Along one runway of a gantry robot lies a toothed rack, 24 x 24 mm and 3,000 mm long in three butted lengths, whose underside must be 21.5 mm above the runway tube. Something has to carry it there along its whole length. From the rack's back, its M6x25 screws (heads 7 mm deep, pitch 125 mm) and its 6 x 32 mm dowels, two to a length, stand 8 mm in, and the pinion's tips come to 20 mm. At peak the pinion pushes with 4.3 kN along, 1.7 kN against the rack's back and 1.5 kN vertically. Sixty machines a year need one each.

The height is given, so what I choose is the width and how the rack is held. I make the piece 18 mm wide, starting at the rack's back. It ends 2 mm short of the pinion's tips, so a pinion set slightly low can't rub on it, and the screws' threads still have 7 mm of steel on that side.

One S235 flat bar, 3,000 mm long, is sawn off and welded to the runway, so the rack's butts don't fall on joints in its seat. Drilling and grinding wait until after welding, so that the seat ends up true to the guide rail. The bar is 22 mm high until then, and grinding takes off the last 0.5 mm. Welding can bow the runway by more than that, so it is straightened before it is ground.

Screws and dowels reach 8 mm in. Their holes are 11 mm deep and blind; even the deeper tapping drill leaves 8 mm of bar under its full diameter and 6.5 mm under its point, so the runway's wall needs no holes beneath. The dowel holes are reamed together with the rack once it is set parallel, and the dowels then locate each length.

The part in CadQuery (millimetres):

```python
"""X rack pad, as ground.

Its origin is the middle of its upper face, on which the rack lies: 9 mm from the rack's back and 21.5 mm above the runway tube. x points toward the pinion, y along the runway.
"""

import math
import cadquery as cq

PITCH = {6: 1}
LEAD_IN = 0.5


def row(length, pitch):
    """Places at that pitch, centred on the length."""
    count = math.ceil(length / pitch)
    return [(k - (count - 1) / 2) * pitch for k in range(count)]


GUIDE_HEIGHT = 42
RACK, RACK_HOLE, RACK_SCREWS, RACK_PIN, RACK_GAP = 24, 8, 125, 6, 8
RACK_SCREW = 6
X_RACK_L = 3000
RACK_LENGTH = 1000  # the X and Y racks are butted from such lengths, and drawn as one

X_RAIL_PAD = (50, 11.5)
Y_RACK_PAD = (18, 11.5)
X_RACK_PAD = (Y_RACK_PAD[0], X_RAIL_PAD[1] + GUIDE_HEIGHT - RACK_GAP - RACK)
RACK_PAD_X = Y_RACK_PAD[0] / 2  # its middle from the rack's back: it ends 2 short of the pinion's tips

size = X_RACK_PAD
length = X_RACK_L
depth = 11

# Each butted length has a dowel at both ends.
ends = [
    y - length / 2
    for start in range(0, length, RACK_LENGTH)
    for y in (start + RACK_SCREWS / 4, start + RACK_LENGTH - RACK_SCREWS / 4)
]
hole_x = RACK_HOLE - RACK_PAD_X
screws = [(hole_x, y) for y in row(length, RACK_SCREWS)]
pins = [(hole_x, y) for y in ends]

result = (
    cq.Workplane("XY")
    .rect(size[0], length)
    .extrude(-size[1])
    # tapped holes, with the tap drill running deeper than the thread
    .pushPoints(screws)
    .hole(RACK_SCREW, depth)
    .pushPoints(screws)
    .hole(RACK_SCREW - PITCH[RACK_SCREW], depth + 2.5 * PITCH[RACK_SCREW])
    # reamed dowel holes, with a lead-in
    .pushPoints(pins)
    .cskHole(RACK_PIN, RACK_PIN + 2 * LEAD_IN, 90, depth)
    .pushPoints(pins)
    .hole(RACK_PIN - 0.2, depth + 0.5)
)
```
